Filtered air, up to 472 m³/h, must leave a wafer cabinet through its floor, which has to hold back enough to keep the inside slightly above room pressure. The floor goes under a welded ring of 75 mm tube, 880 mm wide and 1,280 mm deep, 65 mm above the ground; measured from the ring's front face, cross tubes lie at 410 to 485 and 732 to 807 mm, the filter blows down ahead of the second, two ledges under the front tube reach back to 50 mm, and the load port's rollers pass below to 68 mm, up to 56 mm above the ground. Foot plates take 90 mm inward from each corner, the skins at the sides and rear end in flanges 3 to 5 mm outside the ring and 40 mm above the ground, whose gap to the floor should be nearly closed, and 60 are needed a year.

Only air loads this floor, so it is one 1.5 mm DC01 sheet, laser-cut, folded and stitch-welded under the tubes, then powder-coated with the frame.

Air leaves by 36 slots of 170 x 6 mm, 1,012 mm² each, and by four corners that the notches leave open, about 7,000 mm² together. If all 472 m³/h went that way, it would pass at 0.131 / 0.0434 = 3.0 m/s; the overpressure is still to be tested. The slots lie between the tubes, which would cover them, in six, four and two rows from front to rear. So 30 of the 36 are in the part of the cabinet that the filter serves.

The sides and the rear fold down 25 mm, to the level of the skins' flanges, and leave a gap of 3.5 to 5.5 mm. The front has no fold, because the port's rollers would strike it. Its edge stops 55 mm back: it laps the front tube by 20 mm and clears the ledges by 5 mm.

Notches at the corners, at least 110 mm each way, clear the foot plates. They reach past the 75 mm tubes, and so leave openings of 45 x 45 mm at the front and 45 x 35 mm at the rear, less what the foot plates cover. If the overpressure falls short in the test, these are the first to be closed.

The part in CadQuery (millimetres):

```python
"""Floor plate. Its slots let the clean air out, and are to hold 3 Pa over the room; its side and rear edges
fold down to the skins' lower flanges.

x runs from the middle, y from the cabinet's front face, 60 ahead of the ring's front face, and z up from the ground."""

import cadquery as cq

WIDTH = 1000
DEPTH = 1400
SIDE = WIDTH / 2
SKIRT_Z = 40
SKIN_DEPTH = 60  # from the outer face to the frame
SHEET = 1.5
TUBE = 75
FLOOR_Z = 140
CROSS_Y = 792  # front face of the cross members between the two bays
FRAME_X, FRAME_Y0, FRAME_Y1 = SIDE - SKIN_DEPTH, SKIN_DEPTH, DEPTH - SKIN_DEPTH  # the frame's outer faces
INNER_X, INNER_Y0, INNER_Y1 = FRAME_X - TUBE, FRAME_Y0 + TUBE, FRAME_Y1 - TUBE
BAY_Y0 = CROSS_Y + TUBE
BAY_Y = (BAY_Y0 + INNER_Y1) / 2  # middle of the rear bay

BASE_Z = FLOOR_Z - TUBE
FLOOR_CROSS_Y = 470
FLOOR_LAP, FLOOR_SLOT, FLOOR_SLOT_PITCH, FLOOR_ROWS = 20, (170, 6), (200, 50), (6, 4, 2)


def block(width, y0, y1, z0, z1):
    """A box centred on x = 0."""
    return cq.Workplane("XY", origin=(0, y0, z0)).box(width, y1 - y0, z1 - z0, centered=(True, False, False))


edge, notch, front, rear = INNER_X + FLOOR_LAP, 320, 180, 1230  # the notches clear the foot plates
skirt_x, skirt_y = FRAME_X - 0.5, FRAME_Y1 - 0.5

# flat plate, with rounded notch corners
plate = (
    block(2 * notch, INNER_Y0 - FLOOR_LAP, INNER_Y1 + FLOOR_LAP, BASE_Z - SHEET, BASE_Z)
    .union(block(2 * edge, front, rear, BASE_Z - SHEET, BASE_Z))
    .edges("|Z")
    .filter(lambda e: abs(e.Center().x) < notch + 1 and front - 1 < e.Center().y < rear + 1)
    .fillet(5)
)

# side skirts, bent down from the plate
sides = (
    block(2 * skirt_x, front, rear, SKIRT_Z, BASE_Z)
    .edges("|Y and >Z")
    .fillet(2 * SHEET)
    .cut(
        block(2 * (skirt_x - SHEET), front, rear, SKIRT_Z, BASE_Z - SHEET)
        .edges("|Y and >Z")
        .fillet(SHEET)
    )
)

# rear skirt
back = (
    block(2 * notch, rear, skirt_y, SKIRT_Z, BASE_Z)
    .edges("|X and >Z and >Y")
    .fillet(2 * SHEET)
    .cut(
        block(2 * notch, rear, skirt_y - SHEET, SKIRT_Z, BASE_Z - SHEET)
        .edges("|X and >Z and >Y")
        .fillet(SHEET)
    )
)

floor = plate.union(sides).union(back)

# air slots
for y, rows in zip(((INNER_Y0 + FLOOR_CROSS_Y) / 2, (FLOOR_CROSS_Y + TUBE + CROSS_Y) / 2, BAY_Y), FLOOR_ROWS):
    slots = (
        cq.Workplane("XY", origin=(0, y, BASE_Z))
        .rarray(*FLOOR_SLOT_PITCH, 3, rows)
        .slot2D(*FLOOR_SLOT)
        .extrude(-SHEET)
    )
    floor = floor.cut(slots)

result = floor
```
